This screw clamps an air cylinder's end cover to its barrel and also gives the customer a mounting thread on the same axis. Depths count from the seat under the head.
- Seat: an 11 mm counterbore round an 8.2 mm hole, in cast aluminium.
- The cover's mounting face is 6 mm above the seat; nothing may stand above it.
- The barrel face is 21.5 mm below the seat. From there the barrel is tapped M6, 18 mm deep.
- The customer's M6 screw enters from the mounting face and must find thread down to 16 mm below that face.
- Tightened from outside to 5 N m. Air pressure adds up to 260 N, and the mount pulls up to 175 N.
- Indoor machines, -10 to 60 °C.
- 160,000 are needed a year.

Two M6 threads share one axis, so they sit end to end: an inner thread in a 7.8 mm sleeve, then an outer thread below it. The sleeve fits the 8.2 mm hole and keeps 0.9 mm of wall round the inner thread. That is 19.5 mm² of steel. At 5 N m the pull is 5 / (0.2 x 0.006) = 4.2 kN, or 214 MPa, well within class 8.8.

The 10.6 mm head lays 118 MPa on the casting and ends 0.5 mm below the mounting face. Its 6 mm hexagon socket is wider than M6, so the customer's screw passes through to the thread beneath. The outer thread reaches 15 mm into the barrel.

At 160,000 a year the blank is cold headed with its socket and the thread rolled. Drilling, tapping, hardening and zinc plating follow. A cone joins sleeve and shank, which avoids a sharp step.

The model, in build123d:

```python
"""Cover screw."""

from math import radians, tan
from build123d import *

edge, lead_slope = 0.3, tan(radians(30))  # broken edges, and the slope of the cone that joins sleeve and shank
drill_slope = tan(radians(31))
screw_d = 6
screw_core = 5
seat_z = 21.5
head_d, head_l, head_r = 10.6, 5.5, 0.2
sleeve_d = 7.8
sleeve_l = 16.5
shank_l = seat_z + 15
sleeve_end = sleeve_l + (sleeve_d - screw_d) / 2 / lead_slope
socket_af, socket_l = 6.1, 3.5  # takes a 6 mm hexagon key
mount_l, mount_core_l = 18, 19.5  # ISO 15552 mounting hole, full thread from the socket's floor to 16 deep
ON = (Align.CENTER, Align.CENTER, Align.MIN)


def turned(*corners):
    """A section of (diameter, z) corners, revolved about z."""
    with BuildPart() as body:
        with BuildSketch(Plane.XZ):
            Polygon(*[(d / 2, z) for d, z in corners], align=None)
        revolve(axis=Axis.Z)
    return body.part


def drilled(d, depth, slope=drill_slope):
    """The room that a twist drill leaves below z = 0."""
    return turned((0, 0), (d, 0), (d, -depth), (0, -depth - d / 2 * slope))


def end_rim(body, end):
    """The outer edge of the top (-1) or bottom (0) face."""
    return body.faces().sort_by(Axis.Z)[end].outer_wire().edges()


with BuildPart() as screw:
    Cylinder(head_d / 2, head_l, align=ON)
    add(turned((0, 0), (sleeve_d, 0), (sleeve_d, -sleeve_l), (screw_d, -sleeve_end), (screw_d, -shank_l), (0, -shank_l)))
    fillet(screw.edges().filter_by_position(Axis.Z, 0, 0).sort_by(SortBy.RADIUS)[0], head_r)
    chamfer(end_rim(screw, -1), edge)
    chamfer(end_rim(screw, 0), 2 * edge)
    with BuildSketch(Plane.XY.offset(head_l)):
        RegularPolygon(socket_af / 2, 6, major_radius=False)
    extrude(amount=-socket_l, mode=Mode.SUBTRACT)
    with Locations((0, 0, head_l)):
        Hole(screw_d / 2, mount_l)
        add(drilled(screw_core, mount_core_l), mode=Mode.SUBTRACT)

result = screw.part
```
